A robot's left thigh is two servos, hip and knee, and one piece must join them rigidly and shield them in front.

Work from the hip axis: x along the hip servo's case, -y forward, z along the axis. Each case runs from 10 mm behind its axis to 30 mm ahead, is 20 mm wide, lies from z = -21 to 19 and has 1.6 mm corner radii, with 0.8 mm chamfers round its z = -21 and z = 19 faces. The knee axis is at (55.8, 19.2); its case points back at 240° from x.

M2 holes, in each servo's own axes: (20.5, ±7) and (27.5, 0) on the z = 19 face; (12.5, ±7.5) and (27.5, ±7.5) on the other.

Plugs stick out of the cases' broad sides from 1 to 11 mm ahead of the axes. On both axes 20 mm discs turn, on the rear side from z = -21.4 outward.

Load: 0.58 N m at the knee, 1.47 N m at stall. It may hit the desk. 300 a year.

Both cases have the same height, so two parallel cheeks can hold them, and a front face joins the cheeks and takes the knocks. That is a channel, laser-cut and bent from 1.2 mm 5052-H32.

The knee case's rounded corner reaches y = -11.2. The face's inner side is at -11.4, which leaves 0.2 mm. The case's chamfers make room for the bends' 1.2 mm inner radius; on the output side the chamfer's edge just touches it and holds the case 0.015 mm off the cheek, which does no harm. The cheeks are 40.3 mm apart, so the 40 mm cases slide in and the screws draw them tight. Nine screws hold them: five on the output side, four behind.

The channel begins at x = 18, past the hip's plugs and disc. A 13 mm radius round the knee axis cuts the cheeks back, 3 mm clear of the disc that turns in the rear cheek's plane.

One knee screw lies close to the front: its 2.4 mm hole ends 0.6 mm from the bend. Cut in the flat it would be pulled out of shape, so the holes beside the bends are drilled after bending.

CAD program (CadQuery, mm):

```python
"""Left thigh guard. In the hip pitch servo's coordinates."""

import cadquery as cq

T = 1.2
BEND_R = 1.2
SETBACK = T + BEND_R
M2_CLEAR = 2.2
M2_WIDE = 2.4  # where a bend lies between two rows of screws
CORNER_R = 1
CASE_TOP, CASE_BACK = 19, -21
SEAT_PLAY = 0.3  # behind a servo that sits between two bent cheeks; the screws draw it shut
SEAT_BACK = CASE_BACK - SEAT_PLAY
SEAT_H = CASE_TOP - SEAT_BACK
TOP_HOLES = [(20.5, -7), (20.5, 7), (27.5, 0)]
BACK_HOLES = [(12.5, -7.5), (12.5, 7.5), (27.5, -7.5), (27.5, 7.5)]  # M2 on a 15 mm square
THIGH = 59
HIP_SERVO_TILT, KNEE_SERVO_TILT = 19, 41
GUARD_FROM, GUARD_TO, GUARD_FRONT, GUARD_REAR, GUARD_NOTCH = 18, 54.5, 12.6, 10.5, 13
KNEE_IN_GUARD = (
    cq.Location((0, 0, 0), (0, 0, 1), HIP_SERVO_TILT)
    * cq.Location((THIGH, 0, 0))
    * cq.Location((0, 0, 0), (0, 0, 1), 180 + KNEE_SERVO_TILT)
)
KNEE_TOP_HOLES = [(20.5, -7), (27.5, 0)]
KNEE_BACK_HOLES = HIP_BACK_HOLES = BACK_HOLES[2:]


def moved(place, points):
    return [(place * cq.Location(cq.Vector(*p))).toTuple()[0][:2] for p in points]


GUARD_TOP_HOLES = TOP_HOLES + moved(KNEE_IN_GUARD, KNEE_TOP_HOLES)
GUARD_BACK_HOLES = HIP_BACK_HOLES + moved(KNEE_IN_GUARD, KNEE_BACK_HOLES)

length = GUARD_TO - GUARD_FROM
depth = GUARD_FRONT + GUARD_REAR
seat = (
    cq.Workplane("XY", origin=(GUARD_FROM, T - GUARD_FRONT, SEAT_BACK))
    .box(length, depth - T, SEAT_H, centered=False)
    .edges("|X and <Y")
    .fillet(BEND_R)
)
notch = (
    cq.Workplane("XY", origin=(0, 0, SEAT_BACK - T))
    .pushPoints(moved(KNEE_IN_GUARD, [(0, 0)]))
    .circle(GUARD_NOTCH)
    .extrude(SEAT_H + 2 * T)
)
guard = (
    cq.Workplane("XY", origin=(GUARD_FROM, -GUARD_FRONT, SEAT_BACK - T))
    .box(length, depth, SEAT_H + 2 * T, centered=False)
    .edges("|X and <Y")
    .fillet(SETBACK)
    .cut(seat)
    .cut(notch)
    .edges("|Z")
    .filter(lambda e: e.Center().y > 0)
    .fillet(CORNER_R)
)
for z, screws, d in ((CASE_TOP, GUARD_TOP_HOLES, M2_CLEAR), (SEAT_BACK - T, GUARD_BACK_HOLES, M2_WIDE)):
    guard = guard.cut(cq.Workplane("XY", origin=(0, 0, z)).pushPoints(screws).circle(d / 2).extrude(T))

result = guard
```
